- Caps the upper edge of a robot's side plate beside a sunken control bay, where leads and gloved hands pass. One is needed on each side.
- Datum: the plate's upper outer edge, level with the middle one of its three threads.
- The plate's edge is 10 mm wide, with M4 threads 5 mm in, at -170, 0 and +170 mm.
- The edge is free and straight for 200 mm to the rear, where a deck begins, and for 203 mm to the front.
- The bay's lid lies 32 mm below the edge and begins 30 mm in. Its screws, 36 mm in, are turned from above.
- Load: a hand leaning with 100 N on the inner edge.
- Rain, mud and knocks.
- 100 a year.

A strip with one fold does this job, so it is laser-cut from 2 mm 5052, which folds to a 2 mm inside radius without cracking. The top leg lies on the plate's edge under three M4 button screws. The other leg turns down into the bay, so hands and leads that come over the edge meet a rounded bend. Left square, the strip's four corners and the inner leg's lower edge could cut a glove or a lead. So the corners are rounded to 5 mm, and all cut edges are broken by 0.5 mm on both faces while the strip is still flat. The drawing calls for that break; the model leaves it out, so that it unfolds cleanly.

It is 28 mm wide, which leaves 8 mm to the axis of the lid's screws for a key. At 399 mm long it stops 0.5 mm short of the deck. The inner leg reaches 22 mm below the plate's edge at its ends, 10 mm above the lid, and 12 mm in the middle, with wide curves between.

A hand's 100 N acts 18 mm beyond the plate. Over a screw, that screw alone holds it, 5 mm behind the plate's inner edge, with 360 N. About 18 mm of the strip's length bends there, at some 150 MPa. 5052-H32 yields at 160 MPa or more, so it holds, with little to spare. Holes and outline are symmetrical, so one piece turned round serves both sides.

The model, in FreeCAD:

```python
"""Bay rail, as it lies on the right side: x outward, y forward, z up. The brief's datum is at (130, 0, 235)."""

import math
import FreeCAD as App
import Part
from FreeCAD import Vector

HULL_X = 130
PLATE_T = 10
SILL_Z = 235
RAIL_Y, RAIL_W, RAIL_DROP, SHEET_T = (-30, 370), 26, 22, 2
BEND_R = 2  # inside
SCREW_HOLE = 4.5  # clearance for M4

EDGE_X = HULL_X - PLATE_T / 2

CORNER_R = 5  # on the strip's four corners; all cut edges are also broken by 0.5 before folding, which isn't modelled

half = (RAIL_Y[1] - RAIL_Y[0]) / 2 - 0.5
low = SILL_Z - RAIL_DROP
inner_x = HULL_X - RAIL_W
bend_x, bend_z = inner_x + BEND_R, SILL_Z - BEND_R


def at(x, z):
    """A point on the rail's rear end."""
    return Vector(x, -half, z)


def bend(r):
    """A quarter turn about the bend's axis, from the drop to the top."""
    k = r * math.sqrt(0.5)
    return Part.Arc(at(bend_x - r, bend_z), at(bend_x - k, bend_z + k), at(bend_x, bend_z + r)).toShape()


section = Part.Wire([
    bend(BEND_R + SHEET_T),
    Part.makeLine(at(bend_x, SILL_Z + SHEET_T), at(HULL_X, SILL_Z + SHEET_T)),
    Part.makeLine(at(HULL_X, SILL_Z + SHEET_T), at(HULL_X, SILL_Z)),
    Part.makeLine(at(HULL_X, SILL_Z), at(bend_x, SILL_Z)),
    bend(BEND_R),
    Part.makeLine(at(inner_x, bend_z), at(inner_x, low)),
    Part.makeLine(at(inner_x, low), at(inner_x - SHEET_T, low)),
    Part.makeLine(at(inner_x - SHEET_T, low), at(inner_x - SHEET_T, bend_z)),
])
rail = Part.Face(section).extrude(Vector(0, 2 * half, 0))
rail = rail.makeFillet(CORNER_R, [e for e in rail.Edges if abs(e.Length - SHEET_T) < 0.01])

relief = Part.Face(Part.makePolygon([
    Vector(0, 40 - half, low - 1),
    Vector(0, half - 40, low - 1),
    Vector(0, half - 90, low + 10),
    Vector(0, 90 - half, low + 10),
    Vector(0, 40 - half, low - 1),
])).extrude(Vector(HULL_X, 0, 0))
relief = relief.makeFillet(120, [e for e in relief.Edges if abs(e.Length - HULL_X) < 0.01 and e.CenterOfMass.z > low])
rail = rail.cut(relief)

for y in (-170, 0, 170):
    rail = rail.cut(Part.makeCylinder(SCREW_HOLE / 2, SHEET_T + 2, Vector(EDGE_X, y, SILL_Z - 1)))

result = rail
Part.show(result)
```
